Needed: 100,000 a year of the upper cover of a micro servo, which mounts it and guides its gear shafts. Datum: middle of the mounting plane, z up.

- Panel: opening 23.5 × 12.5 mm; 2 mm screws at x = ±13.85; ears within 36 mm.
- Below: case 23 × 12.2 mm at z = -2. On it lies a 21.06 × 10.26 × 0.9 mm plate, to be centred without play.
- Screws, 1.4 mm, cut their thread at (±10.2, ±4.8), tips at z = 1.9.
- x = -5.5: wheels of 9.62 mm to z = 1.3 and 9.2 mm to 5.9; 6 mm collar to 6.6; knurled bush 6.26 × 1.5 mm from 6.7; 4.77 mm shaft onward. The horn turns above 8.7.
- x = 0.2: wheels of 9.62 mm to z = -0.1 and 9.08 mm to 3.15, 3.2 mm pinion to 6.15, 1 mm pin to 7.8, to be guided.
- x = 5.9: the motor's 2.56 mm pinion to z = 0.4, and its 1 mm shaft to 0.7, to be cleared.
- A lug on the output wheel, 1.4 mm wide, 4.6 mm reach, top at 6.6, points to -x. Stop it at ±105° against 0.147 N·m.

Ears, shaft seats, stops and screw posts in one piece call for injection moulding. PA6-GF30 is stiff enough for the seats and takes thread-forming screws. Walls are 1 mm, with 1° draft outside, and 0.5° on the rim and in the gear room; the ears are 2.5 mm thick.

The rim's pocket is 21 × 10.2 mm, so it grips the plate by 0.03 mm a side and centres both shafts. An 11.8 mm tower covers the output wheel, and a 6.1 mm lobe covers the pinion and the pin's socket.

The bush is pressed from below into a 6.2 mm seat under a lip, which the shaft passes through a 5 mm hole.

Two ribs, 1.8 mm thick, hang beside the bush with their feet at z = 6.1. The lug meets them over 1.5 × 0.5 mm: 0.147 N·m / 3.9 mm = 38 N, or 51 MPa.

Pilot holes of 1.2 mm run 3.6 mm deep, past the screw tips.

The model, in CadQuery:

```python
"""Top cover."""

import math
import cadquery as cq

LENGTH = 23
WIDTH = 12.2
CORNER_R = 0.6
UPPER_SEAM = 15.1
TAB_UNDER = 17.1
TAB_THICK = 2.5
TAB_SPAN = 32.5
TAB_CORNER_R = 0.8
SHOULDER = 22
STEP_LEDGE = 20.8
STEP_LENGTH = 1.4
STEP_SLOPE = 25
TOWER_TOP = 25.7
TOWER_D = 11.8
LOBE_D = 6.1
EDGE_R = 0.2
LEDGE_R = 0.35
LABEL_X, LABEL_SIZE, LABEL_DEPTH = 6.7, (5, 9.6), 0.1  # recess in the shoulder
MOUNT_PITCH = 27.7
MOUNT_D = 2.2
MOUNT_SLOT = 1.1
WALL = 1
DRAFT = 1
CORE_DRAFT = 0.5
BLEND_R = 0.4
LEAD_IN, LEAD_ANGLE = 0.3, 30
LEAD_FLARE = LEAD_IN * math.tan(math.radians(LEAD_ANGLE))
ROOT_R = 0.25
FINE_LEAD_IN = 0.1
LOOSE_PLAY = 0.1  # a side
SCREW_INSET = 1.3
SCREW_X, SCREW_Y = LENGTH / 2 - SCREW_INSET, WIDTH / 2 - SCREW_INSET
SCREW_D = 1.4
CLEAR_D = 1.5
PILOT_D, PILOT_DEPTH = 1.2, 3.6
POST_R = 1.65
OUTPUT_X = -5.5
CENTRES = 5.7
PIN_X = OUTPUT_X + CENTRES
STOP_TRAVEL = 105  # each way


class Gear:
    def __init__(self, module, teeth, shift, tip_d, width, backlash=0):
        self.module = module
        self.teeth = teeth
        self.shift = shift
        self.tip_d = tip_d
        self.width = width
        self.backlash = backlash


END_PLAY = 0.05  # under each gear, and over the two on the pin
TOP_PLAY = 0.1  # over gear 2, and over the output gear
WHEEL_GAPS = 0.4, 0.55, 0.35  # from wheel 1 up; 0.25 of each is left when the gears float toward each other
WHEEL_1 = Gear(0.2, 47, -0.45, 9.62, 0.8, 0.04)
WHEEL_2 = Gear(0.2, 47, -0.45, 9.62, 1, 0.04)
WHEEL_3 = Gear(0.2, 44, -0.35, 9.08, 1.3, 0.03)
OUTPUT_WHEEL = Gear(0.25, 35, -0.135, 9.2, 2.4, 0.02)
PINION_3 = Gear(0.25, 10, 0.45, 3.2, 3)
GEAR_GAP = 0.2  # between a gear and the case
DECK_THICK = 0.9
DECK_TOP = UPPER_SEAM + DECK_THICK
GEAR_1_Z = DECK_TOP + GEAR_GAP
GEAR_2_Z = GEAR_1_Z + WHEEL_1.width + WHEEL_GAPS[0]
GEAR_3_Z = GEAR_2_Z + WHEEL_2.width + WHEEL_GAPS[1]
OUTPUT_Z = GEAR_3_Z + WHEEL_3.width + WHEEL_GAPS[2]
COLLAR_D, COLLAR_H = 6, 0.7
LUG_WIDTH = 1.4
BUSH_D = 6.2
BUSH_LENGTH = 1.5
COLLAR_TOP = OUTPUT_Z + OUTPUT_WHEEL.width + COLLAR_H
BUSH_Z = COLLAR_TOP + TOP_PLAY
SHAFT_HOLE_D = 5
BUSH_BOSS_D = 7.8
STOP_RIB = 1.8
PIN_D = 1
SOCKET_TOP = 25
SCREW_PLACES = [(sx * SCREW_X, sy * SCREW_Y) for sx in (-1, 1) for sy in (-1, 1)]


def level(z, x=0):
    return cq.Workplane("XY", origin=(x, 0, z))


def rounded_rect(length, width, r):
    return cq.Sketch().rect(length, width).vertices().fillet(r)


def room_outline(post_r):
    """The inside of a cover, with a round post at each screw."""
    return (
        cq.Sketch()
        .rect(LENGTH - 2 * WALL, WIDTH - 2 * WALL)
        .push(SCREW_PLACES)
        .circle(post_r, mode="s")
        .clean()
        .reset()
        .vertices("<X or >X or <Y or >Y")
        .fillet(BLEND_R)
    )


def top_cover_skin():
    """The outside of the top cover; the origin is the middle of the mounting plane."""
    shoulder, ledge, top = SHOULDER - TAB_UNDER, STEP_LEDGE - TAB_UNDER, TOWER_TOP - TAB_UNDER
    step_x = LENGTH / 2 - STEP_LENGTH
    step_foot = step_x + (shoulder - ledge) * math.tan(math.radians(STEP_SLOPE))
    plan = (
        cq.Sketch()
        .push([(OUTPUT_X, 0)])
        .circle(TOWER_D / 2)
        .reset()
        .push([(PIN_X, 0)])
        .circle(LOBE_D / 2)
        .clean()
        .reset()
        .vertices("<Y or >Y")
        .fillet(BLEND_R)
    )
    tower = (
        level(shoulder - WALL / 2)
        .placeSketch(plan)
        .extrude(top - shoulder + WALL / 2, taper=DRAFT)
        .faces(">Z")
        .edges()
        .fillet(EDGE_R)
    )
    mounts = (
        level(0)
        .rarray(MOUNT_PITCH, 1, 2, 1)
        .circle(MOUNT_D / 2)
        .extrude(TAB_THICK)
        .rarray(TAB_SPAN, 1, 2, 1)
        .rect(TAB_SPAN - MOUNT_PITCH, MOUNT_SLOT)
        .extrude(TAB_THICK)
    )
    tabs = (
        level(0)
        .placeSketch(rounded_rect(TAB_SPAN, WIDTH, TAB_CORNER_R))
        .extrude(TAB_THICK, taper=DRAFT)
        .faces(">Z")
        .edges()
        .fillet(EDGE_R)
        .cut(mounts)
    )
    # Step at the motor end
    step = (
        cq.Workplane("XZ")
        .polyline([(step_x, shoulder), (step_foot, ledge), (LENGTH, ledge), (LENGTH, shoulder)])
        .close()
        .extrude(WIDTH, both=True)
    )
    skin = (
        level(0)
        .placeSketch(rounded_rect(LENGTH, WIDTH, CORNER_R))
        .extrude(shoulder, taper=DRAFT)
        .cut(step)
        .edges(cq.selectors.NearestToPointSelector((step_foot, 0, ledge)))
        .fillet(LEDGE_R)
        .edges(cq.selectors.NearestToPointSelector((LENGTH / 2, 0, ledge)))
        .fillet(LEDGE_R)
        .faces(">Z")
        .edges()
        .fillet(EDGE_R)
    )
    # Recess for the label
    label = (
        level(shoulder - LABEL_DEPTH, LABEL_X)
        .placeSketch(rounded_rect(*LABEL_SIZE, BLEND_R))
        .extrude(LABEL_DEPTH)
    )
    # Rim under the tabs
    skirt = (
        level(0)
        .placeSketch(rounded_rect(LENGTH, WIDTH, CORNER_R))
        .extrude(TAB_UNDER - UPPER_SEAM, taper=CORE_DRAFT)
        .mirror("XY")
    )
    return skin.cut(label).union(skirt).union(tabs).union(tower)


def cone(r1, r2, height):
    return cq.Workplane(obj=cq.Solid.makeCone(r1, r2, height))


def drafted_pin(d, height):
    """A core pin that stands on z = 0."""
    return cone(d / 2, d / 2 - height * math.tan(math.radians(CORE_DRAFT)), height)


def lead_in(d):
    """A cone that stands on z = 0 and narrows to d: the mouth of a bore, or the tip of a shaft."""
    return cone(d / 2 + LEAD_FLARE, d / 2, LEAD_IN)


rim, deck, ceiling = UPPER_SEAM - TAB_UNDER, DECK_TOP - TAB_UNDER, SHOULDER - WALL - TAB_UNDER
roof = TOWER_TOP - WALL - TAB_UNDER
bush_boss = BUSH_Z + LOOSE_PLAY - TAB_UNDER
pin_boss = GEAR_3_Z + WHEEL_3.width + PINION_3.width + END_PLAY - TAB_UNDER
pinion_room = PINION_3.tip_d + 2 * GEAR_GAP
stop_foot, stop_start = OUTPUT_Z + OUTPUT_WHEEL.width + GEAR_GAP - TAB_UNDER, COLLAR_D / 2 + GEAR_GAP

# The ceiling follows the step
low_ceiling = (
    cq.Workplane("XY")
    .box(LENGTH, WIDTH, SHOULDER, centered=(False, True, False))
    .translate((LENGTH / 2 - STEP_LENGTH - WALL * 0.6, 0, STEP_LEDGE - WALL - TAB_UNDER))
)
gear_room = (
    level(deck)
    .placeSketch(room_outline(POST_R))
    .extrude(ceiling - deck, taper=CORE_DRAFT)
    .cut(low_ceiling)
    .faces(">Z")
    .edges()
    .fillet(ROOT_R)
)

# Two ribs that the lug meets
ribs = (
    cq.Workplane("XY")
    .box(TOWER_D / 2, STOP_RIB, roof, centered=(False, True, False))
    .translate((stop_start - LUG_WIDTH / 2, -(LUG_WIDTH + STOP_RIB) / 2, 0))
    .rotate((0, 0, 0), (0, 0, 1), 180 - STOP_TRAVEL)
    .mirror("XZ", union=True)
    .cut(level(0).circle(stop_start).extrude(roof))
    .translate((OUTPUT_X, 0, stop_foot))
)
tower_room = (
    drafted_pin(TOWER_D - 2 * WALL, roof - ceiling + ROOT_R)
    .translate((OUTPUT_X, 0, ceiling - ROOT_R))
    .faces(">Z")
    .edges()
    .fillet(ROOT_R)
    .union(drafted_pin(pinion_room, pin_boss - ceiling).translate((PIN_X, 0, ceiling)))
    # Bosses for the bush and the gear pin
    .cut(level(bush_boss, OUTPUT_X).circle(BUSH_BOSS_D / 2).extrude(roof))
    .cut(level(pin_boss, PIN_X).circle(pinion_room / 2 + LOOSE_PLAY).extrude(roof))
    .cut(ribs)
)

cover = (
    top_cover_skin()
    # The rim grips the deck all round, and the four posts press it on the middle case
    .cut(
        level(rim)
        .rect(LENGTH - 2 * WALL, WIDTH - 2 * WALL)
        .extrude(DECK_THICK)
        .pushPoints(SCREW_PLACES)
        .circle(CLEAR_D / 2)
        .extrude(DECK_THICK)
    )
    .cut(
        level(rim)
        .rect(LENGTH - 2 * (WALL - LEAD_FLARE), WIDTH - 2 * (WALL - LEAD_FLARE))
        .extrude(LEAD_IN, taper=LEAD_ANGLE)
    )
    .cut(gear_room)
    .cut(tower_room)
    # Seat of the bush, under a lip
    .cut(lead_in(BUSH_D).translate((OUTPUT_X, 0, bush_boss)))
    .cut(level(bush_boss, OUTPUT_X).circle(BUSH_D / 2).extrude(BUSH_LENGTH - LOOSE_PLAY))
    .cut(level(bush_boss, OUTPUT_X).circle(SHAFT_HOLE_D / 2).extrude(roof))
    # Socket for the top of the gear pin
    .cut(lead_in(PIN_D).translate((PIN_X, 0, pin_boss)))
    .cut(level(pin_boss, PIN_X).circle(PIN_D / 2).extrude(SOCKET_TOP - TAB_UNDER - pin_boss))
)
# Pilot holes
for x, y in SCREW_PLACES:
    cover = cover.cut(
        cone(SCREW_D / 2, PILOT_D / 2 - FINE_LEAD_IN / 2, LEAD_IN).translate((x, y, deck))
    ).cut(drafted_pin(PILOT_D, PILOT_DEPTH).translate((x, y, deck)))

result = cover
```
